The spray nozzles of a farm drone hang low enough to catch on crops. Between each nozzle's rod and the arm goes a joint that gives when struck and then springs back.

- Upper neighbour: a plastic socket, 20.4 mm across and 16 mm deep, with a flat 8.7 mm from its axis. The joint is bonded into it.
- Lower neighbour: an aluminium rod, 14 mm across, whose top is 37 mm below the socket's ceiling. A flat runs down its top 25 mm, 5.5 mm from the axis. Two grooves, 2 mm wide and 12 mm in diameter, lie within that length.
- Both flats face the same way, and the spray fan must keep its direction.
- The rod is pushed in by hand and must not slide up further. It carries about 80 g, or 8 N in a hard landing.
- No liquid passes through.
- Spray chemicals, sun and rain; 4,000 a year.

Giving way and springing back calls for rubber. I mould it in EPDM, which stands sun, rain and most spray liquids.

It is a sleeve 62 mm long and 20 mm across. The top 16.5 mm has a flat that fits the socket. The lower bore is 13 mm for a 14 mm rod, so it grips by stretch, and the rubber relaxes into the rod's grooves. The bore's own flat keeps the fan's direction.

The rod goes in 25 mm and stops on a 3 mm thick neck with an 8 mm hole. Between rod and socket remain 21 mm of free rubber. There the wall is about 3.7 mm, so this stretch bends first.

Two core pins meet at the neck and draw out of opposite ends.

The part in FreeCAD (millimetres):

```python
"""Rod coupling. z from its lower end. The rod is keyed by its flat and stops on the neck inside."""

import math
import FreeCAD as App
import Part
from FreeCAD import Vector

MOUNT_BOTTOM = -33
ROD_PLATE = 4
ROD_Z = (-74, -170)
COUPLING_D, COUPLING_BORE, COUPLING_Z = 20, 13, (MOUNT_BOTTOM - ROD_PLATE, -99)
FLAT = 1.5  # flats on rod and coupling keep the nozzle's direction


def slope(degrees):
    return math.tan(math.radians(degrees))


def flatted(d, height, start=0):
    """A cylinder with a flat toward +x, from start up to its top."""
    flat = Part.makeBox(d, 2 * d, height - start, Vector(d / 2 - FLAT, -d, start))
    return Part.makeCylinder(d / 2, height).cut(flat)


ROD_GRIP = ROD_Z[0] - COUPLING_Z[1]

length = COUPLING_Z[0] - COUPLING_Z[1]
part = flatted(COUPLING_D, length, length - 16.5)
part = part.cut(flatted(COUPLING_BORE, ROD_GRIP))
part = part.cut(Part.makeCylinder(8 / 2, length - ROD_GRIP, Vector(0, 0, ROD_GRIP)))

depth = length - (ROD_GRIP + 3)
part = part.cut(Part.makeCone(COUPLING_BORE / 2 - depth * slope(0.5), COUPLING_BORE / 2, depth, Vector(0, 0, ROD_GRIP + 3)))

result = part.removeSplitter()
Part.show(result)
```
